- Drives the steering rack of a patrol robot from a geared motor.
- Needed from it: at least 1150 N on the rack at 20 N m; peaks of 32 N m, in both directions. A kerb met by one front wheel at full speed puts about 4100 N on the rack.
- Rack: straight teeth of module 2, 20°, about 17 wide.
- Datum: the rack's axis, measured along the pinion. On the motor's side a bearing 25 x 47 x 12 begins 13 from it; on the far side one of 25 x 42 x 9 begins 13 from it. Both inner rings turn with the pinion.
- Motor shaft: 14 mm with a 5 mm key, from a 17 mm shoulder that stands 27 from the datum on the motor's side. It ends 8 beyond the datum and carries a 12 mm magnet holder, which must come out at the far end. The holder's hexagon, 13 across flats, begins 22.5 beyond the datum.
- Greased, in a closed housing; 100 a year.

Getting 1150 N from 20 N m allows a pitch radius of 17.4 at most. With module 2 that means 17 teeth and a radius of 17, for 1180 N. Seventeen is also the fewest that a 20° hob cuts without undercut.

The teeth are 20 wide, a little more than the rack's. At the peak, 1880 N on 17 mm of width bends them by about 1880 / (17 x 2 x 0.3) = 184 MPa, and the kerb's 4100 N by about 402 MPa. Quenched and tempered 42CrMo4 of this size yields at 750 MPa, so it suits, with induction-hardened teeth against wear.

Both sides have a collar of 28.5 up to the bearing's face, just under the teeth's root of 29, so the hob runs out freely. The journals are 25.01, a light press in the inner rings. The 14.03 bore goes right through, for the magnet holder, with a broached keyway. At the keyway's corners the journals keep 2.9 mm of steel.

CAD program (build123d, mm):

```python
"""Steering pinion."""

import math
from functools import cache
from build123d import *

RACK_MODULE = 2
RACK_PINION = 17
PINION_W = 20
PINION_SHOULDER = (28.5, 13)
PINION_TAIL = 26.5
SERVO_SHAFT = (14, 40)
BACKLASH = 0.08
BEARINGS = {"6204": (20, 47, 14), "6205": (25, 52, 15), "6203": (17, 40, 12), "6007": (35, 62, 14), "6804": (20, 32, 7), "6802": (15, 24, 5), "6905": (25, 42, 9), "6005": (25, 47, 12)}
CUT, SIDES = Mode.SUBTRACT, (-1, 1)
UP, DOWN, LEFT, RIGHT, FORE, AFT = (Vector(v) for v in [(0, 0, 1), (0, 0, -1), (1, 0, 0), (-1, 0, 0), (0, -1, 0), (0, 1, 0)])


def polar(r, degrees, x=0, y=0):
    return x + r * math.cos(math.radians(degrees)), y + r * math.sin(math.radians(degrees))


def block(x0, x1, y0, y1, z0, z1, mode=Mode.ADD):
    add(Solid.make_box(abs(x1 - x0), abs(y1 - y0), abs(z1 - z0), Plane((min(x0, x1), min(y0, y1), min(z0, z1)))), mode=mode)


def face(points, plane=Plane.XY, r=0):
    shape = Face(Wire.make_polygon([plane.from_local_coords(p) for p in points]))
    return shape.fillet_2d(r, shape.vertices()) if r else shape


def spin(points, mode=Mode.ADD):
    """Revolves an outline of (r, z) about z."""
    revolve(face(points, Plane.XZ), Axis.Z, mode=mode)


def steps(start, outside, inside=(), edge=0.5):
    """The (r, z) outline of a turned piece from steps (diameter, z where it ends), with a lead-in on every outer corner."""
    def run(items):
        zs = [start] + [z for _, z in items]
        return [(d / 2, z) for k, (d, _) in enumerate(items) for z in zs[k:k + 2]]
    points = [Vector(p) for p in run(outside) + run(inside or [(0, outside[-1][1])])[::-1]]
    result = []
    for before, p, after in zip(points[-1:] + points, points, points[1:] + points[:1]):
        a, b = before - p, after - p
        size = min(edge, a.length / 2, b.length / 2)
        broken = p.X > 0 and b.cross(a).Z > 0 and size >= 0.3
        result += [p + a.normalized() * size, p + b.normalized() * size] if broken else [p]
    return [(p.X, p.Y) for p in result]


def key_top(d, width):
    return d / 2 + width / 2 - 0.2


def keyway(d, width):
    block(0, key_top(d, width), -width / 2, width / 2, -500, 500, CUT)


def tooth_outline(module, count, root, tip, play, z):
    """Involute teeth of 20 degrees between two radii, thinner by play, with a tooth on +x."""
    pitch_r, involute = module * count / 2, lambda a: math.tan(a) - a
    base = pitch_r * math.cos(math.radians(20))
    half = lambda r: math.degrees((math.pi * module / 2 - play) / (2 * pitch_r) + involute(math.radians(20)) - involute(math.acos(min(base / r, 1))))
    low, edges = max(base, root), []
    for k in range(count):
        at = lambda r, side, tooth=k: (*polar(r, 360 * tooth / count + side * half(r)), z)
        for side in SIDES:
            edges.append(Edge.make_three_point_arc(at(low, side), at(pitch_r, side), at(tip, side)))
            if low > root:
                edges.append(Edge.make_line(at(root, side), at(low, side)))
        edges += [Edge.make_line(at(tip, -1), at(tip, 1)), Edge.make_line(at(root, 1), at(root, -1, k + 1))]
    return Wire(edges)


def teeth(module, count, z0, z1, play=BACKLASH):
    """Cuts teeth into a blank."""
    root, tip = module * (count / 2 - 1.25), module * (count / 2 + 1) + 0.2
    extrude(Face(Wire.make_circle(tip + 1, Plane.XY.offset(z0)), [tooth_outline(module, count, root, tip, play, z0)]), z1 - z0, UP, mode=CUT)


PINION_NOSE = PINION_SHOULDER[1] + BEARINGS["6905"][2]


@cache
def make_steering_pinion():
    journal, (collar, shoulder), half = BEARINGS["6905"][0] + 0.01, PINION_SHOULDER, PINION_W / 2
    with BuildPart() as pinion:
        spin(steps(-PINION_TAIL, [(journal, -shoulder), (collar, -half), (RACK_MODULE * (RACK_PINION + 2), half), (collar, shoulder), (journal, PINION_NOSE)], [(SERVO_SHAFT[0] + 0.03, PINION_NOSE)]))
        teeth(RACK_MODULE, RACK_PINION, -half, half)
        keyway(SERVO_SHAFT[0], 5)
    return pinion.part


result = make_steering_pinion()
```
